With z back from a servo motor's mounting face and y up from its shaft, this splash-proof rear body (12,000 a year) joins a 98 mm square tube of 89.9 mm bore at z 107.4, under four M4 screw heads at (±42.8, ±25.3), z 112.5, and a cover with 75.9 mm pilots at z 183, four M3 at (±28, ±33). It carries a 35 × 11 mm bearing at z 161 to 172 under 150 N, clamped by a 10 Nm brake, 73 mm across, with its back at z 159, a 34.96 mm pilot that reaches on to the bearing at z 161, and four M4 on a 56 mm circle at 45°. It also takes a cable socket at y 50.6, z 157 (M3, 22.6 mm square), an encoder plate at z 175 (four M3, 46 mm circle, 0°), a lead guard at z 171 (two screws, radius 35, 60° and 120°), leads and a plug at y ±32.5, and M4 earth screws at (32.5, −7) and on the side at z 169.5. Flat rubber gaskets, 0.4 mm thick when squeezed, seal it to tube, cover and socket.

So many bosses on one shell mean die casting, in A380, with slides for the socket's pad and the earth boss. A wall at z 171 to 175 splits the inside into a brake room and an encoder pocket, each cored from its own end; four ribs stiffen it.

The bearing sits in a 35.01 mm bore against a lip of 29 mm. The bosses for the brake's screws stop at z 159.25, 0.25 mm short of the brake, so the screws pull on the bearing's outer ring and not on the casting. Bore, brake seat and the six pilots that centre the part in the tube are all turned from the front.

The pilots measure 89.87 mm and end in ribs, which also give metal to the socket's screws. Threads for cover, socket and outer earth are blind, so no screw opens a leak. Two slots of 19 × 8 mm in the wall pass the leads and the brake's plug.

The part in CadQuery (millimetres):

```python
"""Rear housing."""

import math
import cadquery as cq

FRAME = 98
HALF = FRAME / 2
HOUSING_END, EAR_END, STEP_AT, NECK_END = 107, 112.5, 175.5, 183
GASKET_GAP = 0.4
REAR_FACE = HOUSING_END + GASKET_GAP
STOCK, CAST_R = 0.5, 0.8  # left on cast faces that are machined; in cast inside corners
TOP_CORNER = (29, HALF, 3)
REAR_ROWS = [
    (REAR_FACE - STOCK, [(HALF, 17.6, 1.5), (40, 21, 1.5), TOP_CORNER]),
    (145, [(48.1, 17.2, 1.5), (39, 20.4, 1.5), (28.5, 48.6, 3)]),
    (NECK_END + STOCK, [(46, 16.8, 1.5), (38, 19.8, 1.5), (28, 48.2, 3)]),
]
EAR_ROWS = [  # the seat of a tie screw
    (REAR_FACE - STOCK, [(48.4, 17, 0), (45.9, 30.2, 1.5), (33.5, 34.9, 0), (39.5, 18, 0)]),
    (EAR_END, [(48.2, 17, 0), (45.7, 30, 1.5), (33.5, 34.6, 0), (39.5, 18, 0)]),
]
NECK_CROWN, NECK_R = 43.6, 70  # the arch behind the step
TIE_AT = (42.8, 25.3)
TIE_HOLE = 4.5
COVER_SCREW_AT = (28, 33)
M4_HOLE = 4.5
STATOR_D = 90
SHRINK = 0.1
REAR_BEARING = (15, 35, 11, 21.4)
SEAT_OVER = 0.01  # H6 bore
REAR_BEARING_AT = 161
REAR_BEARING_END = REAR_BEARING_AT + REAR_BEARING[2]
REGISTER_PLAY = 0.03
RIB_T = 3
BRAKE_BACK, BOSS_AT, WALL_AT, WALL_END = 159, 168, 171, 175
BEARING_NIP = 0.25  # the brake stands so far off the bosses, so that its screws clamp even the narrowest outer ring (0.12 under)
BRAKE_SEAT = BRAKE_BACK + BEARING_NIP
PILOT_H, PILOT_W, PILOT_R = 3.5, 4.5, 42.6
PILOT_SPREAD = 15  # the upper ribs run under the socket's screws, and keep their holes blind
PILOT_ANGLES = [0, 180] + [upright + side * PILOT_SPREAD for upright in (90, 270) for side in (-1, 1)]
ROOM_ROWS = [
    (REAR_FACE - PILOT_H - STOCK, [(45.9, 15, 2.5), (37.8, 19, 4), (26.9, 45.9, 2.5)]),
    (WALL_AT, [(43.3, 13.9, 2.5), (35.2, 17.8, 4), (25.9, 44.2, 2.5)]),
]
POCKET_D, POCKET_LOBES = 76, [(85.4, 29), (64.6, 58.6), (48.6, 72.6)]
LIP_BORE, REAR_HUB_D = 29, 44
BRAKE_SCREW_R, PLATE_SCREW_R = 28, 23
WINDOW_Y, WINDOW = 32.5, (19, 8)
EARTH_AT, OUTER_EARTH_Z, OUTER_EARTH_X, EARTH_BOSS_D = (32.5, -7), 169.5, -47.8, 12  # the outer seat stands proud, so that a lug lies flat
GUARD_SCREW_R = 35
GUARD_SCREW_ANGLES = (60, 120)
GUARD_HOLE = 3.3
PAD_Z, PAD_TOP, PAD_W, PAD_HOLE, PAD_SCREWS = 157, 50.6, 28.5, 16, 22.6


def polar(r, angle):
    return r * math.cos(math.radians(angle)), r * math.sin(math.radians(angle))


def corners_of(x, y):
    return [(x, y), (-x, y), (-x, -y), (x, -y)]


def fourfold(quarter):
    """The corners of a whole outline, from those of its first quarter."""
    half = quarter + [(-x, y, r) for x, y, r in reversed(quarter) if x]
    return half + [(x, -y, r) for x, y, r in reversed(half) if y]


def level(z):
    return cq.Plane.named("XY", (0, 0, z))


def rounded(corners, plane):
    """A wire through corners (x, y) or (x, y, radius)."""
    spots, runs = [cq.Vector(c[0], c[1]) for c in corners], []
    for k, spot in enumerate(spots):
        r = corners[k][2] if len(corners[k]) > 2 else 0
        back, on = (spots[k - 1] - spot).normalized(), (spots[(k + 1) % len(spots)] - spot).normalized()
        half = back.getAngle(on) / 2
        reach = r / math.tan(half)
        runs.append((spot + back * reach, spot + (back + on).normalized() * (r / math.sin(half) - r), spot + on * reach) if r else (spot,))
    edges = []
    for run, following in zip(runs, runs[1:] + runs[:1]):
        edges += [cq.Edge.makeThreePointArc(*run)] if len(run) > 1 else []
        edges.append(cq.Edge.makeLine(run[-1], following[0]))
    return cq.Wire.assembleEdges(edges).moved(cq.Location(plane))


def sections(rows):
    return [rounded(fourfold(quarter), level(z)) for z, quarter in rows]


def turned(corners):
    """The solid that is revolved about z, through corners (r, z) or (r, z, radius)."""
    return cq.Workplane("XZ").add(rounded(corners, cq.Plane.named("XZ"))).toPending().revolve()


def drafted(width, height, r, depth, taper):
    """A block from a rounded rectangle at z = 0; it narrows towards its far end."""
    inset = abs(depth) * math.tan(math.radians(taper))
    ends = [
        rounded([(x, y, r and r - d) for x, y in corners_of(width / 2 - d, height / 2 - d)], level(z))
        for d, z in ((0, 0), (inset, depth))
    ]
    return cq.Workplane(obj=cq.Solid.makeLoft(ends))


def drafted_slot(length, width, depth, taper):
    loss = 2 * abs(depth) * math.tan(math.radians(taper))
    return cq.Workplane("XY").slot2D(length, width).workplane(offset=depth).slot2D(length - loss, width - loss).loft()


def pins(at, r, far_r, length):
    """Conical pins on the points of a workplane; a negative length goes against its normal."""
    pin = cq.Solid.makeCone(r, far_r, abs(length), cq.Vector(0, 0, 0), cq.Vector(0, 0, math.copysign(1, length)))
    return at.eachpoint(lambda spot: pin.moved(spot), True)


def spread(block, angles):
    """Copies of a block, turned about z."""
    return cq.Workplane("XY").newObject([block.rotate((0, 0, 0), (0, 0, 1), angle).val() for angle in angles])


def sharp_edges(part, inside):
    """The edges in which two faces meet in an inside corner, or those of the outside corners."""
    solid, found = part.val(), []
    for edge in solid.Edges():
        middle = edge.positionAt(0.5)
        normals = [face.normalAt(middle).normalized() for face in edge.ancestors(solid, "Face").Faces()]
        if normals[0].cross(normals[-1]).Length > 0.3:
            # a step along one normal and against the other stays in the metal only at an inside corner
            if solid.isInside(middle + (normals[0] - normals[-1]) * 0.01) == inside:
                found.append(edge)
    return found


TIE_HOLES = corners_of(*TIE_AT)
COVER_HOLES = corners_of(*COVER_SCREW_AT)
BRAKE_HOLES = [polar(BRAKE_SCREW_R, 45 + 90 * k) for k in range(4)]
PLATE_HOLES = [polar(PLATE_SCREW_R, 90 * k) for k in range(4)]
PAD_HOLES = corners_of(PAD_SCREWS / 2, PAD_SCREWS / 2)
GUARD_HOLES = [polar(GUARD_SCREW_R, angle) for angle in GUARD_SCREW_ANGLES]
PAD_PLANE = cq.Plane(origin=(0, PAD_TOP, PAD_Z), xDir=(0, 0, 1), normal=(0, 1, 0))
EARTH_PLANE = cq.Plane(origin=(OUTER_EARTH_X, 0, OUTER_EARTH_Z), xDir=(0, 0, 1), normal=(-1, 0, 0))
REGISTER_R = (STATOR_D - SHRINK - REGISTER_PLAY) / 2
REAR_SEAT_R = (REAR_BEARING[1] + SEAT_OVER) / 2


def rear_skin():
    end = NECK_END + STOCK
    # all that lies over the arch of the neck
    step = turned([(NECK_R + 20, STEP_AT - 0.5), (NECK_R + 0.2, STEP_AT, 2.5), (NECK_R - 0.1, end + 1), (NECK_R + 20, end + 1)])
    step = step.translate((0, NECK_CROWN - NECK_R, 0))
    skin = cq.Workplane(obj=cq.Solid.makeLoft(sections(REAR_ROWS)))
    for turn in (0, 180):
        skin = skin.cut(step.rotate((0, 0, 0), (0, 0, 1), turn))
    skin = skin.faces("%CONE or %TORUS").edges("not %CIRCLE").fillet(1.4)
    for x, y in corners_of(1, 1):
        ear = [rounded([(x * u, y * v, r) for u, v, r in row], level(z)) for z, row in EAR_ROWS]
        skin = skin.union(cq.Workplane(obj=cq.Solid.makeLoft(ear, True)))
    pad = drafted(PAD_W, PAD_W, 3, -4, -3).rotate((0, 0, 0), (1, 0, 0), -90).translate((0, PAD_TOP + STOCK, PAD_Z))
    earth_boss = pins(
        cq.Workplane(EARTH_PLANE).workplane(offset=STOCK),
        EARTH_BOSS_D / 2, EARTH_BOSS_D / 2 + 3 * math.tan(math.radians(5)), -3,
    )
    skin = skin.union(pad).union(earth_boss)
    feet = [
        e for e in sharp_edges(skin, inside=True)
        if e.positionAt(0.5).y > HALF - 2 or abs(e.positionAt(0.5).y) < EARTH_BOSS_D
    ]
    skin = skin.newObject(feet).fillet(CAST_R)
    # six pilots that centre it in the stator housing
    pilot = cq.Workplane("XY", origin=(PILOT_R, 0, REAR_FACE)).rect(6, PILOT_W + 1).extrude(-PILOT_H - STOCK)
    return skin.union(spread(pilot, PILOT_ANGLES))


def rear_room():
    """The room for the brake, less the bearing hub, its bosses and its ribs."""
    top = BRAKE_SEAT - STOCK
    bottom = ROOM_ROWS[0][0]
    room = cq.Workplane(obj=cq.Solid.makeLoft(sections(ROOM_ROWS), True)).faces(">Z").edges().fillet(1.5)
    # sunk between the pilots, where the lathe can't face it
    sunk_at, sunk = REAR_FACE - 2 * STOCK, 2 * STOCK + 0.3
    notch = cq.Workplane("XY", origin=(REGISTER_R, 0, sunk_at)).rect(10, PILOT_W + 1.4).extrude(sunk)
    disc = cq.Workplane("XY", origin=(0, 0, sunk_at)).circle(REGISTER_R + 0.7).extrude(sunk)
    room = room.union(disc.cut(spread(notch, PILOT_ANGLES)))
    # the ribs that end in the pilots
    pilot_rib = drafted(12, PILOT_W - 1, 0.8, WALL_AT - bottom, -1).translate((PILOT_R + 6, 0, bottom))
    room = room.cut(spread(pilot_rib, PILOT_ANGLES))
    room = room.cut(turned([(REAR_SEAT_R - 0.25, top), (REAR_HUB_D / 2 - 0.3, top), (REAR_HUB_D / 2 + 0.2, WALL_AT + 1), (0, WALL_AT + 1),
                            (0, WALL_AT), (REAR_SEAT_R - 0.8, WALL_AT)]))
    hub_rib = drafted(26, RIB_T + 0.6, 0, -9, 3).translate((32, 0, WALL_AT + 0.5))
    room = room.cut(spread(hub_rib, [45 + 90 * k for k in range(4)]))
    room = room.cut(pins(cq.Workplane("XY", origin=(0, 0, top)).pushPoints(BRAKE_HOLES), 4.2, 4.8, WALL_AT - top + 0.5))
    bosses = cq.Workplane("XY", origin=(0, 0, BOSS_AT))
    room = room.cut(pins(bosses.pushPoints(PLATE_HOLES), 3.3, 3.5, 3.5))
    room = room.cut(pins(bosses.pushPoints([EARTH_AT]), 4, 4.2, 3.5))
    # metal for the outer earth screw
    room = room.cut(drafted_slot(16, 8.6, -6, 3).translate((-42, 0, WALL_AT + 0.5)))
    return room.newObject([e for e in sharp_edges(room, inside=False) if e.positionAt(0.5).z > EAR_END]).fillet(CAST_R)


def rear_pocket():
    """The room behind the bearing wall, with the holes that are cored from that side."""
    end = NECK_END + STOCK
    pocket = turned([(0, WALL_END), (POCKET_D / 2 - 0.75, WALL_END, 1), (POCKET_D / 2 - 0.3, end), (0, end)])
    for lobe in POCKET_LOBES:
        pocket = pocket.union(drafted(*lobe, 3, WALL_END - end, 3.5).translate((0, 0, end)))
    # windows: above for the leads, below for the brake's socket
    window = drafted_slot(*WINDOW, WALL_AT - WALL_END - 1.5, 4)
    for y in (WINDOW_Y, -WINDOW_Y):
        pocket = pocket.union(window.translate((0, y, WALL_END + 1)))
    pocket = pocket.union(pins(cq.Workplane("XY", origin=(0, 0, WALL_END)).pushPoints(BRAKE_HOLES), 2.05, 1.45, -11))
    return pocket.union(pins(cq.Workplane("XY", origin=(0, 0, end)).pushPoints(COVER_HOLES), 1.4, 1.25, -7))


def pad_pins():
    face = cq.Workplane(PAD_PLANE).workplane(offset=STOCK)
    socket = pins(face.pushPoints([(0, 0)]), PAD_HOLE / 2 + 0.2, PAD_HOLE / 2 - 0.4, -9.5)
    return socket.union(pins(face.pushPoints(PAD_HOLES), 1.4, 1.25, -7))


def tie_pins():
    face = cq.Workplane("XY", origin=(0, 0, REAR_FACE - STOCK))
    return pins(face.pushPoints(TIE_HOLES), TIE_HOLE / 2 + 0.15, TIE_HOLE / 2 - 0.1, EAR_END - REAR_FACE + STOCK)


REAR_PILOT = [(REGISTER_R - 0.6, REAR_FACE - PILOT_H), (REGISTER_R, REAR_FACE - PILOT_H + 0.6), (REGISTER_R, REAR_FACE)]
REAR_BORE = [(REAR_SEAT_R + 0.5, BRAKE_SEAT), (REAR_SEAT_R, BRAKE_SEAT + 0.5), (REAR_SEAT_R, REAR_BEARING_END), (LIP_BORE / 2, REAR_BEARING_END), (LIP_BORE / 2, WALL_END + 1)]
BRAKE_SEAT_R, POCKET_DEEP = 33.5, 3
COVER_TAP, EARTH_TAP, PAD_TAP = 6.5, 8.2, 6  # depths of the blind threads

housing = rear_skin()
for steel in (rear_room(), rear_pocket(), pad_pins(), tie_pins()):
    housing = housing.cut(steel)
housing = housing.cut(turned([(30, REAR_FACE - PILOT_H), *REAR_PILOT, (FRAME, REAR_FACE), (FRAME, 90), (30, 90)]))
housing = housing.cut(turned([(BRAKE_SEAT_R, BRAKE_SEAT), *REAR_BORE, (0, WALL_END + 1), (0, BRAKE_SEAT - 2), (BRAKE_SEAT_R, BRAKE_SEAT - 2)]))
housing = (
    housing.copyWorkplane(cq.Workplane("XY", origin=(0, 0, NECK_END)))
    .rect(FRAME, FRAME).cutBlind(2)
    .moveTo(0, 0).circle(POCKET_D / 2).cutBlind(-POCKET_DEEP)
    .pushPoints(COVER_HOLES).circle(1.5).cutBlind(-COVER_TAP - 1)  # M3
)
housing = (
    housing.copyWorkplane(cq.Workplane("XY", origin=(0, 0, WALL_END)))
    .pushPoints(BRAKE_HOLES).circle(M4_HOLE / 2).cutBlind(BRAKE_SEAT - WALL_END)
    .pushPoints(PLATE_HOLES).circle(1.5).cutBlind(BOSS_AT - WALL_END)  # M3
    .pushPoints(GUARD_HOLES).circle(GUARD_HOLE / 2).cutBlind(WALL_AT - WALL_END)
    .pushPoints([EARTH_AT]).circle(2).cutBlind(BOSS_AT - WALL_END)  # M4
)
housing = (
    housing.copyWorkplane(cq.Workplane(PAD_PLANE))
    .rect(2 * PAD_W, 2 * PAD_W).cutBlind(2)
    .pushPoints(PAD_HOLES).circle(1.5).cutBlind(-PAD_TAP - 1)  # M3
)
housing = (
    housing.copyWorkplane(cq.Workplane(EARTH_PLANE))
    .circle(EARTH_BOSS_D / 2 + 1).cutBlind(4)
    .moveTo(0, 0).circle(2).cutBlind(-EARTH_TAP - 1.3)  # M4
)

result = housing
```
